On a small air slide, this block is the fixed half of a ball guide: a table straddles it with a channel 25 mm wide, whose roof is 8.2 mm above the block's seat, on 2.5 mm balls whose rows lie 12.3 mm either side of centre and 4 mm above the block's seat, and return 4.2 mm further in. From its front end, the body below offers 3 mm dowels at 3 and 34 mm, M3 screws at 18 and 28 mm, and mounting screws at 10 and 42 mm whose 7 mm heads must pass down through; the ball covers on both ends need M1.6 threads 5.2 mm out at ball height, and holes for 1.4 mm pegs 6.2 mm out and 2.2 mm above or below it, the right one high in front and the left one high behind. It bears 22 N m in pitch and yaw or 10 N m in roll, in light dust, within 43 mm of length; 6,000 a year.

Rolling contact calls for hard steel, and the block stands in open air, so I take 420 stainless: milled soft from flat bar, hardened to 55 HRC, then ground on its base, dowel holes and raceways.

The raceways are gothic arches of 1.3 mm radius, 0.52 of the ball. Each ball touches at four points, so one row a side resists load both ways. At 42 mm long there is room for 16 working balls a side. Roll of 10 N m over 24.6 mm is 407 N a row, or 25 N a ball.

The return ways are 2.8 mm holes drilled from both ends, and 1.3 mm of steel stays between each and the grease channel in the raceway's root. The block is 24 mm wide and 7.7 mm high, which leaves 0.5 mm to the table at the sides and on top. The rear screw-head way is centred on the end face, so half of it is open.

CAD program (OpenSCAD, mm):

```openscad
// Guide block. y runs back from its front end, and z up from the underside of the body below, so the block's seat is at z = 16.5.

$fn = 96;
eps = 0.01;

lead_in = 0.3;
edge_break = 0.2;
pitch = 0.35;  // metric coarse
body_y = 9.5;
seat_z = 16.5;
mount_ys = [17, 49];
mount_sink_d = 7.5;
ball_d = 2.5;  // the balls are sorted to run without play
race_x = 12.3;
race_z = 20.5;
arch_r = 0.52 * ball_d;  // gothic arches, which touch each ball at four points under 45 degrees
race_relief_w = 0.6;  // grease channel in the root
race_relief = 1.5;
race_mouth_d = 3.1;  // leads the balls into the raceways
turn_r = 2.1;
way_d = 2.8;
guide_y = 16.5;
guide_l = 42;
guide_w = 24;
guide_top = 24.2;
guide_chamfer = 0.5;
guide_screw_d = 3;
guide_screw_ys = [18, 28];
dowel_ys = [3, 34];
dowel_slip_d = 3.03;
cover_screw_d = 1.6;
cover_screw_x = 5.2;
cover_thread_l = 3.6;
cover_drilled = 4.4;
peg_hole_d = 1.5;
peg_hole_l = 1.5;
peg_x = 6.2;
peg_rise = 2.2;
sides = [-1, 1];
arch_shift = (arch_r - ball_d / 2) / sqrt(2);
turn_x = race_x - turn_r;
return_x = turn_x - turn_r;
guide_mount_ys = [for (y = mount_ys) body_y + y - guide_y];
guide_h = guide_top - seat_z;

// Holes and countersinks go down from z = 0.
module hole(d, depth) {
    translate([0, 0, -depth])
        cylinder(h = depth + eps, d = d);
}

module countersink(d) {
    translate([0, 0, -d / 2])
        cylinder(h = d / 2 + eps, r1 = 0, r2 = d / 2 + eps);
}

module eased_hole(d, depth, ease = lead_in) {
    hole(d, depth);
    countersink(d + 2 * ease);
}

// Places its children on both ends, their z pointing out of the block.
module at_ends() {
    translate([0, 0, race_z])
        rotate([90, 0, 0])
            children();
    translate([0, guide_l, race_z])
        rotate([-90, 0, 0])
            children();
}

// The section of a gothic arch round a ball at x, its root toward way.
module raceway(x, way) {
    intersection() {
        translate([x - way * arch_shift, race_z - arch_shift])
            circle(arch_r);
        translate([x - way * arch_shift, race_z + arch_shift])
            circle(arch_r);
    }
    translate([x + way * race_relief / 2, race_z])
        square([race_relief, race_relief_w], center = true);
}

module section() {
    difference() {
        translate([0, seat_z + guide_h / 2])
            hull() {
                square([guide_w - 2 * guide_chamfer, guide_h], center = true);
                square([guide_w, guide_h - 2 * guide_chamfer], center = true);
            }
        for (s = sides)
            raceway(s * race_x, -s);
    }
}

difference() {
    translate([0, guide_l, 0])
        rotate([90, 0, 0])
            linear_extrude(height = guide_l)
                section();

    // Return ways for the balls
    for (s = sides)
        translate([s * return_x, -eps, race_z])
            rotate([-90, 0, 0])
                cylinder(h = guide_l + 2 * eps, d = way_d);

    at_ends()
        for (s = sides) {
            translate([s * return_x, 0, 0])
                countersink(way_d + 2 * edge_break);
            translate([s * cover_screw_x, 0, 0]) {
                hole(cover_screw_d, cover_thread_l);
                hole(cover_screw_d - pitch, cover_drilled);
            }
            translate([s * peg_x, s * peg_rise, 0])
                hole(peg_hole_d, peg_hole_l);
            translate([s * race_x, 0, 0])
                countersink(race_mouth_d);
        }

    for (y = guide_screw_ys)
        translate([0, y, seat_z])
            rotate([180, 0, 0])
                eased_hole(guide_screw_d, guide_h + eps, edge_break);

    for (y = dowel_ys)
        translate([0, y, seat_z])
            rotate([180, 0, 0])
                eased_hole(dowel_slip_d, guide_h + eps);

    // Ways for the mounting screws' heads; the rear one lies half in the ball cover
    for (y = guide_mount_ys)
        translate([0, y, guide_top])
            eased_hole(mount_sink_d, guide_h + eps, edge_break);
}
```
